Two folding propeller blades need a hub that turns at 12,300 rpm. Its rear face, the datum, sits on a 14 mm collar with a 4 mm stud that runs 12.5 mm forward; the stud is plain for its first 6 mm and then threaded for the nut. Two 2 mm drive pins stand out 3 mm, at (3, 3) and (-3, -3) mm from the axis, and bring up to 0.33 N m. Each blade weighs 4 g, with its centre of mass 52 mm from the axis. Its root is 6 mm wide and 3.4 mm in radius about an M3 × 12 hinge screw, 12 mm from the axis. The blade folds backward by 55°. At both ends of the swing it stops against a flat face 3.7 mm ahead of the hinge, and its heel reaches 5 mm inward. It flies in rain and dust. Quantity: 60 a year.

Spin sets the load: 0.004 kg × 0.052 m × (1,288 rad/s)² = 345 N on each hinge. I mill the hub from 7075-T6 aluminium, which is strong and light; at 60 a year a forging tool wouldn't pay.

The block is 31 × 12 × 8 mm. That thickness covers the stud's plain part and leaves 4.5 mm of thread for the nut. A fork 6.3 mm wide opens backward and outward at each end, with cheeks of 2.85 mm. The pull is hardest on the metal outside each hinge hole, which it shears at about 20 MPa.

The forks are 7 mm deep and the hinges lie 3.3 mm ahead of the rear face, so the remaining 1 mm web is the stop face 3.7 mm ahead of the hinge. The fork's floor is 7.1 mm from the hinge and clears the heel by 2.1 mm. A floor at 6 mm would still clear it by 1 mm, but its 2.1 mm corners wouldn't: at the heel's tip they would leave a width of 5.7 mm for the 6 mm root, and the blade would jam. At 7.1 mm the heel stays where the fork is its full 6.3 mm wide, and 1.3 mm of metal remains between the fork and the pins' holes. One cheek is drilled 3.1 mm, the other threaded M3. The pins' holes are 4 mm deep; each pin carries 39 N.

The model, in FreeCAD:

```python
"""Yoke. The web in front of each fork stops the blade at both ends of its swing; two pins carry the torque."""

import FreeCAD as App
import Part
from FreeCAD import Vector

YOKE_L, YOKE_W, YOKE_T, YOKE_CORNER, YOKE_BORE, HINGE_CLEAR_D = 31, 12, 8, 2.5, 4.1, 3.1
FORK_W, FORK_DEPTH, FORK_FLOOR, FORK_CORNER = 6.3, 7, 4.9, 2.1  # the corners end where the blade's heel begins
HINGE_R = 12
HINGE_Z = 3.3
DRIVE_PINS = [(3, 3), (-3, -3)]
DRIVE_HOLE_D, DRIVE_HOLE_L = 2.1, 4


def block(x0, x1, y0, y1, height, radius):
    """A block between four sides, up from z = 0, with round corners."""
    box = Part.makeBox(x1 - x0, y1 - y0, height, Vector(x0, y0, 0))
    return box.makeFillet(radius, [e for e in box.Edges if e.BoundBox.ZLength > height / 2])


def drive_hole(x, y):
    """Drilled up from z = 0, with the drill's point."""
    r = DRIVE_HOLE_D / 2
    straight = DRIVE_HOLE_L - 0.6 * r
    hole = Part.makeCylinder(r, straight, Vector(x, y, 0))
    return hole.fuse(Part.makeCone(r, 0, 0.6 * r, Vector(x, y, straight)))


def hinge_hole(turn):
    """A close hole in one cheek, M3 in the other."""
    start, along = Vector(HINGE_R, -YOKE_W / 2, HINGE_Z), Vector(0, 1, 0)
    hole = Part.makeCylinder(1.5, YOKE_W, start, along)
    hole = hole.fuse(Part.makeCylinder(HINGE_CLEAR_D / 2, YOKE_W / 2, start, along))
    return hole.rotated(Vector(0, 0, 0), Vector(0, 0, 1), turn)


def yoke_fork(way):
    x0, x1 = sorted((way * FORK_FLOOR, way * (YOKE_L / 2 + 5)))
    return block(x0, x1, -FORK_W / 2, FORK_W / 2, FORK_DEPTH, FORK_CORNER)


part = block(-YOKE_L / 2, YOKE_L / 2, -YOKE_W / 2, YOKE_W / 2, YOKE_T, YOKE_CORNER)
part = part.cut(Part.makeCylinder(YOKE_BORE / 2, YOKE_T))
for way in (-1, 1):
    part = part.cut(yoke_fork(way))
for turn in (0, 180):
    part = part.cut(hinge_hole(turn))
for x, y in DRIVE_PINS:
    part = part.cut(drive_hole(x, y))

result = part.removeSplitter()
Part.show(result)
```
